Two stacked circuit boards drive a powered leg. They need a case on the flat side of the ankle's gear unit. From the case's centre, x runs up the shin and y backward; heights are from the gear unit.
- Lower board: 144 × 56 × 1.6 mm, M3 holes at (−66, ±22), (66, −22) and (55, 23). The upper board lies 19.6 mm above it.
- Motor sockets face backward from the lower board, at x −41, −24, 26 and 43. Both boards have sockets at the upper end, the upper board one at the lower end.
- Gear unit: M3 threads at (−80, −16), (10, 46) and (46, 46), right through its 4.5 mm wall. The foot's stop lug passes 0.5 mm behind the first. Bearing flanges: 38 mm across, 3.5 mm high at (−23.5, 3.1); 30 mm across, 2.5 mm high at (39, 7.4).
- Motor leads, 6 mm thick, need securing behind the case.
- The case must come off without being opened, and stay within 40 mm of the gear unit with its lid.
- Ten a year.

To come off closed, the case is screwed down through three ears outside its walls. The ears are 3 mm thick and the screws must be M3 × 6, which leaves 3 mm in the thread: an M3 × 8 would come 0.5 mm out of the gear unit's wall and reach the foot's stop lug. It is a sintered PA12 tray, 150 × 62 mm, with walls and floor of 1.6 mm. That leaves 1.4 mm round the boards.

The floor's underside is 3.7 mm above the gear unit, which clears the smaller bearing flange. Over the larger one it is recessed to 4.1 mm. Pads under the floor carry it on the gear unit.

Four 8 mm posts hold the lower board at 8 mm. Their 4 mm holes take melted-in M3 inserts, because threads in nylon would wear when the boards are changed.

The openings for the sockets run up to the rim, so the boards drop in with their sockets in place. At the lower end the opening starts only at the upper board. Three small bridges on the back wall take cable ties, so a tug on the motor leads doesn't reach the sockets.

CAD program (CadQuery, mm):

```python
"""Board case."""

import math
import cadquery as cq

DECK_HEADING = 86
CHAIN_PITCH = 6.35
CHAIN_LINKS = 46
PINION_TEETH, SPROCKET_TEETH = 9, 33
CARRIER_FLANGE, CARRIER_HEIGHT = 38, 3.5
CARRIER_ROOM = 0.6
TIE_HEIGHT = 4
CASE, CASE_AT, CASE_SLANT, CASE_RADIUS, CASE_WALL = (150, 62, 36), (5, 99), 8, 10, 1.6
BOARD_THICK = 1.6
STANDOFF = 18
CASE_FLOOR, DRIVE_BOARD_Z = 3.7, 8
CONTROL_BOARD_Z = DRIVE_BOARD_Z + BOARD_THICK + STANDOFF
BOARD_HOLES = [(-66, -22), (-66, 22), (66, -22), (55, 23)]
CASE_SCREWS, CASE_EAR, CASE_FEET = [(-80, -16), (10, 46), (46, 46)], 3, [(8, -20), (-40, 25)]  # the case comes off closed
LID_Z = CASE[2] - CASE_WALL
FRONT_WINDOWS, REAR_WINDOWS, END_WINDOW, CASE_RIB = [(-64, -8), (20, 62)], [(-54, -17), (13, 50)], (-18.5, 21), (2, 10, 1.5)
CASE_TIES = [(58, 27), (58, 5.8), (-2, 5.8)]


def sprocket_radius(teeth):
    return CHAIN_PITCH / 2 / math.sin(math.pi / teeth)


def chain_distance(wheel, pinion, count):
    """Distance between two sprockets joined by a taut chain of a whole number of pitches."""
    step = sprocket_radius(wheel) - sprocket_radius(pinion)
    near, far = 60, 90
    while far - near > 1e-6:
        distance = (near + far) / 2
        lean = math.asin(step / distance) / math.pi
        links = wheel * (0.5 + lean) + pinion * (0.5 - lean) + 2 * math.sqrt(distance**2 - step**2) / CHAIN_PITCH
        near, far = (distance, far) if links < count else (near, distance)
    return distance


def carrier_spot():
    """Centre of the second shaft's bearing carrier, seen from the case."""
    distance = chain_distance(SPROCKET_TEETH, PINION_TEETH, CHAIN_LINKS)
    heading, turn = math.radians(DECK_HEADING), math.radians(90 - CASE_SLANT)
    dx = distance * math.cos(heading) - CASE_AT[0]
    dy = distance * math.sin(heading) - CASE_AT[1]
    return dx * math.cos(turn) + dy * math.sin(turn), dx * math.sin(turn) - dy * math.cos(turn)


def oblong(x0, y0, x1, y1, r):
    return (
        cq.Sketch()
        .push([((x0 + x1) / 2, (y0 + y1) / 2)])
        .rect(x1 - x0, y1 - y0)
        .reset()
        .vertices()
        .fillet(r)
    )


def pad(sketch, z0, z1, on="XY"):
    """Extrudes a sketch between two heights."""
    return cq.Workplane(on).workplane(offset=z0).placeSketch(sketch).extrude(z1 - z0)


def discs(points, d, z0, z1):
    return cq.Workplane("XY").workplane(offset=z0).pushPoints(points).circle(d / 2).extrude(z1 - z0)


def case_outline(inset=0):
    x, y = CASE[0] / 2 - inset, CASE[1] / 2 - inset
    return oblong(-x, -y, x, y, CASE_RADIUS - inset)


def ear(x, y, height):
    """A lug from a screw to the case's edge."""
    x1, y1 = max(x, 5 - CASE[0] / 2), min(y, CASE[1] / 2)
    return (
        cq.Workplane("XY")
        .center((x + x1) / 2, (y + y1) / 2)
        .slot2D(math.hypot(x1 - x, y1 - y) + 14, 14, 0 if y1 == y else 90)
        .extrude(height)
    )


floor = CASE_FLOOR + CASE_WALL
part = pad(case_outline(), CASE_FLOOR, LID_Z).cut(pad(case_outline(CASE_WALL), floor, LID_Z))

# Screw ears and feet
underside = pad(case_outline(), 0, CASE_FLOOR)
for x, y in CASE_SCREWS:
    part = part.union(ear(x, y, CASE_EAR)).union(ear(x, y, CASE_FLOOR).intersect(underside))
part = part.union(discs(CASE_FEET, 9, 0, CASE_FLOOR))
part = part.cut(discs(CASE_SCREWS, 3.4, 0, CASE_EAR))

# Room for the bearing carrier
part = part.cut(discs([carrier_spot()], CARRIER_FLANGE, 0, CARRIER_HEIGHT + CARRIER_ROOM))

# Board posts
part = part.union(discs(BOARD_HOLES, 8, 0.5, DRIVE_BOARD_Z))
part = part.cut(discs(BOARD_HOLES, 4, 0, DRIVE_BOARD_Z))

# Windows
for x0, x1 in FRONT_WINDOWS:
    part = part.cut(pad(oblong(x0, 9, x1, 27, 3), 25, 35, "XZ"))
for x0, x1 in REAR_WINDOWS:
    part = part.cut(pad(oblong(x0, DRIVE_BOARD_Z - 0.5, x1, LID_Z + 3, 2), -35, -25, "XZ"))
for x, sill in ((70, DRIVE_BOARD_Z - 0.5), (-80, CONTROL_BOARD_Z)):
    part = part.cut(pad(oblong(END_WINDOW[0], sill, END_WINDOW[1], LID_Z + 3, 2), x, x + 10, "YZ"))

rib = oblong(CASE_RIB[0], -CASE[1] / 2 - CASE_RIB[2], CASE_RIB[1], 1 - CASE[1] / 2, 1)
part = part.union(pad(rib, CASE_FLOOR, LID_Z))

# Bars on two posts for cable ties
tie_plane = cq.Workplane("ZX", origin=(0, CASE[1] / 2 - 0.4, 0))
posts = (
    tie_plane.workplane(offset=-0.5)
    .pushPoints([(z, x + dx) for x, z in CASE_TIES for dx in (-3.25, 3.25)])
    .rect(4, 2.5)
    .extrude(TIE_HEIGHT + 0.5)
)
bars = (
    tie_plane.workplane(offset=TIE_HEIGHT - 1.8)
    .pushPoints([(z, x) for x, z in CASE_TIES])
    .rect(4, 9)
    .extrude(1.8)
)
part = part.union(posts).union(bars)

result = part
```
